Background: a motor's holding brake grips a friction disc, and this hub links the disc to the shaft while letting it slide.
- Shaft: seat 24.97 mm, step at 0, circlip at 23, key 8 x 7 x 20 standing 3 mm out of the shaft.
- Disc: internal teeth of module 2, 22 teeth, 20°, 5 mm thick, lying from 15 to 20; it floats by a fraction of a millimetre.
- Torque 44 N m, at standstill.
- From 0 to 8 the hub lies in the brake body's 41 mm bore; beyond it in the armature's 52 mm bore.
- The hub goes in last, from the rear, with its 0 end leading, into a disc that hangs loose and cannot be seen well.
- 6,000 a year; dry.

The key presses hardest: 44 N m at 12.5 mm radius is 3,520 N on 12 mm of straight flank by 3 mm, about 98 MPa. C45 takes that without hardening. At the teeth it is only 2,000 N, shared by 22.

I turn the blank, hob the teeth and broach the keyway. The first 9.5 mm are a 37 mm collar. It fits the body's bore with 2 mm all round, and as it lies below the 39 mm tooth root, the hob runs out freely.

From the collar the teeth rise on a cone, 3 mm long. It follows the collar into the loose disc and lifts it to the centre, and a small turn of the shaft then lets the teeth drop in. Full teeth follow to 22, so the disc at 15 to 20 always has whole flanks.

One tooth stands over the middle of the keyway. The wall is thinnest in the collar, where no tooth backs it: 2.2 mm outside the keyway's corners. Two thirds of the key's straight flank press behind the collar, where the hub is thicker. Blackening is enough against rust and adds hardly any thickness.

The model, in build123d:

```python
"""Brake hub."""

import functools
from math import atan2, cos, degrees, radians, sin, sqrt
from build123d import *

LEAD_IN = 0.5
HUB_SEAT = 25
HUB_KEY = dict(w=8, h=7, length=20, shaft=4, hub=3.3)
DISC_TIP_R = 20.7
HUB_L = 23
HUB_COLLAR = 9.5
HUB_COLLAR_R = 18.5
MODULE = 2
TEETH = 22
HUB_CONE = 3.2  # to 0.3 above the tips: the teeth rise on a cone, which follows the collar into the disc and centres it


def polar(r, angle):
    return (r * cos(radians(angle)), r * sin(radians(angle)))


def outline(points, plane=Plane.XY):
    """A closed outline; a third number rounds that corner."""
    if sum(a[0] * b[1] - b[0] * a[1] for a, b in zip(points, [*points[1:], points[0]])) < 0:
        points = points[::-1]
    with BuildSketch(plane) as sketch:
        Polygon(*[p[:2] for p in points], align=None)
        for p in points:
            if len(p) > 2:
                fillet(sketch.vertices().sort_by_distance((p[0], p[1], 0))[0], p[2])
    return sketch.sketch


def section(points):
    return outline(points, Plane.XZ)


PITCH_R = MODULE * TEETH / 2
HUB_TIP_R, HUB_KEYWAY_TO = PITCH_R + MODULE, HUB_SEAT / 2 + HUB_KEY["hub"]


def spline(play=0, z=0):
    """Involute teeth of 20 degrees, one of them on +x; with play, the hole that takes them."""
    base = PITCH_R * cos(radians(20))
    unwound = lambda r: degrees(sqrt(max(r * r / base / base - 1, 0)) - atan2(sqrt(max(r * r / base / base - 1, 0)), 1))
    half = lambda r: 90 / TEETH + degrees(play / PITCH_R) + unwound(PITCH_R) - unwound(r)
    root, tip = (DISC_TIP_R, HUB_TIP_R + MODULE / 4) if play else (PITCH_R - 1.25 * MODULE, HUB_TIP_R)
    with BuildSketch(Plane.XY.offset(z)) as sketch:
        with BuildLine():
            for k in range(TEETH):
                a, b = 360 * k / TEETH, 360 * (k + 1) / TEETH
                for side in (-1, 1):
                    if root < base:
                        Line(polar(root, a + side * half(base)), polar(base, a + side * half(base)))
                    ThreePointArc(*[polar(r, a + side * half(r)) for r in (max(root, base), PITCH_R, tip)])
                ThreePointArc(polar(tip, a - half(tip)), polar(tip, a), polar(tip, a + half(tip)))
                ThreePointArc(polar(root, a + half(root)), polar(root, (a + b) / 2), polar(root, b - half(root)))
        make_face()
    return sketch.sketch


HUB_INSIDE = [(HUB_SEAT / 2 + LEAD_IN, 0), (HUB_SEAT / 2, LEAD_IN), (HUB_SEAT / 2, HUB_L)]
HUB_NOSE = [(HUB_COLLAR_R - LEAD_IN, 0), (HUB_COLLAR_R, LEAD_IN), (HUB_COLLAR_R, HUB_COLLAR), (HUB_TIP_R + 0.3, HUB_COLLAR + HUB_CONE)]


@functools.cache
def make_brake_hub():
    with BuildPart() as hub:
        extrude(spline(), HUB_L, dir=(0, 0, 1))
        revolve(section([*HUB_NOSE, (HUB_NOSE[-1][0], 0)]), mode=Mode.SUBTRACT)
        revolve(section([(0, HUB_L + 1), (HUB_TIP_R - 2, HUB_L + 1), (HUB_TIP_R + 1, HUB_L - 2), (HUB_TIP_R + 1, HUB_L + 2), (0, HUB_L + 2)]), mode=Mode.SUBTRACT)
        revolve(section([(0, 0), *HUB_INSIDE, (0, HUB_L)]), mode=Mode.SUBTRACT)
        Box(HUB_KEYWAY_TO, HUB_KEY["w"], HUB_L, align=(Align.MIN, Align.CENTER, Align.MIN), mode=Mode.SUBTRACT)
    return hub.part


result = make_brake_hub()
```
